On the back of a prosthetic finger's last section, a hard plate is wanted where a nail would be, to take taps and scrapes and to hold the soft skin's edge. It is bonded to a bone 10 mm wide whose back is a half round of 5 mm radius, with its crown 11.75 mm above the end joint's axis. The skin round it has its surface about 13 mm above that axis and is some 14.6 mm wide there. The bone is straight from 6 to 21 mm beyond the axis, and the joint bends 75 degrees, so the plate must keep clear of the joint. Three fingers of each hand take the same plate: 300 a year.

The plate is a saddle that sits on the bone's round back, so the glue has a curved face to hold and the plate can't twist flat on the bone. Only the glue keeps it from sliding round the bone. It runs from 5 to 20 mm beyond the joint's axis and down both flanks to 9 mm above it, with lower corners of 4 mm radius that leave no point to lift.

Its outside continues the finger's own surface, 0.4 mm proud, so that the plate and not the silicone edge meets a table top. That leaves about 1.7 mm of thickness over the bone's crown and more at the flanks. Underneath, 0.05 mm is kept for glue.

The skin's window is 0.15 mm larger than the plate all round, and the plate's edge is plain, without a lip. By itself such an edge keeps the skin from creeping, but doesn't hold the skin's edge down. So the 0.15 mm gap is filled with silicone adhesive, over a primer on the plate's edge, once the glue under the plate has set, and wiped level with the skin. That bonds the skin to the plate all round; to change the skin, this seam is cut first.

The surface curves two ways and only 300 are needed a year, so it is printed in white PA12 from powder and smoothed. A mould would cost more than it saves.

The model, in FreeCAD:

```python
"""Finger plate 3, drawn in the frame of the finger's first bone, with the finger bent.

The end joint's axis runs along Y through x = 63.02, z = -5.98; from there the end bone points 53 degrees down from X.
The plate's edge is primed, and silicone adhesive in the 0.15 gap round it holds the skin's edge.
"""

import math
import FreeCAD as App
import Part
from FreeCAD import Vector

BOND = 0.05
MODULE = 0.5
SHIFT = 0.25
WORM_D = 5.25
FINGER_TEETH = 16
WORM_Z = (FINGER_TEETH * MODULE + WORM_D) / 2 + SHIFT * MODULE
FORK_W = 10
FORK_TOP = 10.25
FIRST, RISE, SECOND, FOLD = 44, 0.2, 20, 4
BENDS = (18, 35)
ROWS = [
    (-4, -8.4, 8.4, -5.4, 12.8, 2.9), (7, -8.8, 8.8, -5.6, 15.9, 2.9), (16, -8.8, 8.8, -5.8, 15.9, 2.9), (26, -8.8, 8.8, -5.6, 15.9, 2.9),
    (35, -8.6, 8.6, -4.8, 15.7, 2.9), (40, -8.9, 8.9, -4.8, 15.5, 2.9), (45, -8.2, 8.2, -4.5, 14.4, 2.9), (52, -7.9, 7.9, -4.4, 13.5, 2.9),
    (59, -7.8, 7.8, -4.5, 13.6, 2.9), (64, -8, 8, -4.8, 14.4, 2.9), (70, -7.7, 7.7, -3.6, 14.5, 2.9), (78, -7.3, 7.3, -1.5, 14.5, 2.8),
    (86.5, -6.8, 6.8, 0.6, 14.3, 2.5)]
DOME = 7
PLATE = (5, 20, 9)
END_TUBE, END_MOTOR = 21, 6  # the end bone's length and its motor, alike in all digits
SKIN_BEND = 12  # length over which the skin turns at a joint
PLATE_PROUD = 0.4
PLATE_CORNER = 4
Y_AXIS = Vector(0, 1, 0)


def polar(r, degrees):
    return r * math.cos(math.radians(degrees)), r * math.sin(math.radians(degrees))


def between(rows, s, stations):
    """The row at s, on curves that pass through the rows and never overshoot them."""
    k = max(i for i in range(len(rows) - 1) if stations[i] <= s)
    rate = lambda i, c: (rows[i + 1][c] - rows[i][c]) / (stations[i + 1] - stations[i])
    h = stations[k + 1] - stations[k]
    t, row = (s - stations[k]) / h, []
    for c in range(len(rows[0])):
        here = rate(k, c)
        p, q = (2 * here * r / (here + r) if here * r > 0 else 0 for r in (rate(max(k - 1, 0), c), rate(min(k + 1, len(rows) - 2), c)))
        row.append((1 + 2 * t) * (1 - t) ** 2 * rows[k][c] + t * (1 - t) ** 2 * h * p + t * t * (3 - 2 * t) * rows[k + 1][c] + t * t * (t - 1) * h * q)
    return row


def section(row, count):
    """Points round a row (x, y0, y1, z0, z1, fullness)."""
    x, y0, y1, z0, z1, n = row
    points = []
    for k in range(count):
        c, s = polar(1, 90 + k * 360 / count)
        r = (abs(c) ** n + abs(s) ** n) ** (-1 / n)
        points.append(Vector(x, (y0 + y1) / 2 + r * c * (y1 - y0) / 2, (z0 + z1) / 2 + r * s * (z1 - z0) / 2))
    return points


def grown(rows, by):
    """The rows of a surface that lies so far outside these."""
    out = []
    for k, row in enumerate(rows):
        a, b = rows[max(k - 1, 0)], rows[min(k + 1, len(rows) - 1)]
        out.append((row[0], *(row[i] + by * (-1) ** i * min(math.hypot(1, (b[i] - a[i]) / (b[0] - a[0])), 1.8) for i in range(1, 5)), row[5]))
    return out


def dome(row, depth):
    """Rows that close an end over so much length."""
    x, y0, y1, z0, z1, n = row
    y, z = (y0 + y1) / 2, (z0 + z1) / 2
    sizes = [polar(1, a) for a in (20, 40, 55, 70, 83)]
    return [(x + depth * s, y + (y0 - y) * c, y + (y1 - y) * c, z + (z0 - z) * c, z + (z1 - z) * c, 2 + (n - 2) * c) for c, s in sizes]


def stations(rows, grow, tip, step):
    """Rows at even steps over the surface; tip is the length of the dome beyond the last row."""
    rows = grown(rows, grow)
    rows = rows + dome(rows[-1], tip + grow)
    run = [0]
    for a, b in zip(rows, rows[1:]):
        run.append(run[-1] + math.hypot(b[0] - a[0], sum(abs(b[i] - a[i]) for i in range(1, 5)) / 4))
    count = round(run[-1] / step)
    return [between(rows, run[-1] * k / count, run) for k in range(count + 1)]


def skin_frame(x):
    """The frame in which the finger's skin lies at x: it turns at each joint."""
    along, down = polar(FOLD, BENDS[0])
    middle = FIRST - along
    end = middle + FOLD + SECOND
    place = App.Placement()
    for at, angle in zip((middle, end), BENDS):
        t = min(max((x - at) / SKIN_BEND + 0.5, 0), 1)
        turn = App.Rotation(Y_AXIS, angle * t * t * (3 - 2 * t))
        place = place * App.Placement(Vector(0, 0, 0), turn, Vector(at, 0, RISE + down))
    return place


def digit_body(grow, count=16):
    """The smooth solid through the rows."""
    wires = []
    for row in stations(ROWS, grow, DOME, 2.6):
        place = skin_frame(row[0])
        curve = Part.BSplineCurve()
        curve.interpolate(Points=[place.multVec(p) for p in section(row, count)], PeriodicFlag=True,
                          Parameters=[float(k) for k in range(count + 1)])
        wires.append(Part.Wire([curve.toShape()]))
    return Part.makeLoft(wires, True, False, False, 8)


def end_room():
    """The room of the end bone under the plate: a round back, sloping down to the fork."""
    r = max(END_MOTOR + 2, FORK_W) / 2
    w, top = r + BOND, WORM_Z + r
    back = Part.makeBox(30, 2 * w, top + BOND, Vector(0, -w, 0))
    edges = [e for e in back.Edges if e.BoundBox.XLength > 1 and e.CenterOfMass.z > top]
    back = back.makeFillet(w - BOND, edges)
    corners = [(2.7, 0), (2.7, FORK_TOP + 0.1), (5.9, top + 0.3), (END_TUBE + 0.1, top + 0.3), (END_TUBE + 0.1, 0)]
    side = Part.Face(Part.makePolygon([Vector(x, -10, z) for x, z in corners + corners[:1]]))
    return back.common(side.extrude(Vector(0, 20, 0)))


def plate_window():
    """What the plate on the end bone takes out of the skin's back."""
    x0, x1, z = PLATE
    window = Part.makeBox(x1 - x0, 24, 19 - z, Vector(x0, -12, z))
    edges = [e for e in window.Edges if e.BoundBox.YLength > 1 and e.CenterOfMass.z < z + 0.1 and abs(e.CenterOfMass.y) < 0.1]
    return window.makeFillet(PLATE_CORNER, edges)


# the end bone's frame, in the first bone's
second = App.Placement(Vector(FIRST, 0, RISE), App.Rotation(Y_AXIS, BENDS[0]))
third = second * App.Placement(Vector(SECOND, 0, 0), App.Rotation(Y_AXIS, BENDS[1]))

window = plate_window().transformed(third.toMatrix())
room = end_room().transformed(third.toMatrix())
plate = digit_body(PLATE_PROUD).common(window).cut(room)

result = plate
Part.show(result)
```
